- Ends the upward travel of a lifting axis: it stands on the moving lower plate and meets the fixed guide block above.
- Datum: the lower plate's top face and the ball screw's axis.
- Place: 15 mm to the rear and 15 mm to the side of the screw's axis.
- At the upper end of travel the block's underside is 140 mm above the plate.
- A polyurethane buffer, 15 mm across and 15 mm long, with an M4 stud 8 mm long, goes between post and block.
- From below, one M6 screw reaches 8 mm above the plate.
- Neighbours: the turning screw is 16 mm across; a 20 mm guide shaft stands 36 mm to the side of it.
- Load: up to 2,000 N of thrust if the drive pushes on.
- Needed: 50 a year.

The gap at the stop is 140 mm and the buffer fills 15, so the post is 125 mm long.

A diameter of 14 mm nearly matches the buffer and leaves about 6 mm to the ball screw and 9 mm to the guide shaft. At the M6 thread about 126 mm² remain, so 2,000 N gives 16 MPa. As a column with a free top it would buckle at π² x 70,000 x 1,886 / 250² = 21 kN, ten times the thrust. Aluminium 6061 is therefore enough, and it adds only about 50 g to the lifted mass.

The post is turned from bar in two chuckings, each with a threaded hole on the axis: M6 below for the plate's screw and M4 above for the buffer. Both threads are 10 mm deep, so neither screw nor stud bottoms. A worn buffer unscrews without disturbing the post.

CAD program (CadQuery, mm):

```python
"""Stop post. The origin is on the post's own axis, not the ball screw's; z = 0 is the lower plate's top face, and z points up."""

import cadquery as cq

PITCH = {3: 0.5, 4: 0.7, 5: 0.8, 6: 1, 8: 1.25, 10: 1.5, 14: 1.5, 30: 1.5}
TAP_DRILL = {3: 2.5, 4: 3.3, 5: 4.2, 6: 5, 8: 6.8, 14: 12.5, 30: 28.5}
Z_RANGE = (-125, 100)
BUFFER_L = 15
BLOCK = 130
END_T = 25
LOW_AT = -330
POST_D = 14
POST_L = -BLOCK / 2 - LOW_AT - END_T - Z_RANGE[1] - BUFFER_L
POST_HOLES = [(">Z", 4, 10), ("<Z", 6, 10)]  # end face, thread, depth

result = cq.Workplane("XY").circle(POST_D / 2).extrude(POST_L)
for end, d, depth in POST_HOLES:
    result = (
        result.faces(end)
        .workplane()
        .cboreHole(TAP_DRILL[d], d, depth, depth + 3 * PITCH[d])
    )
```
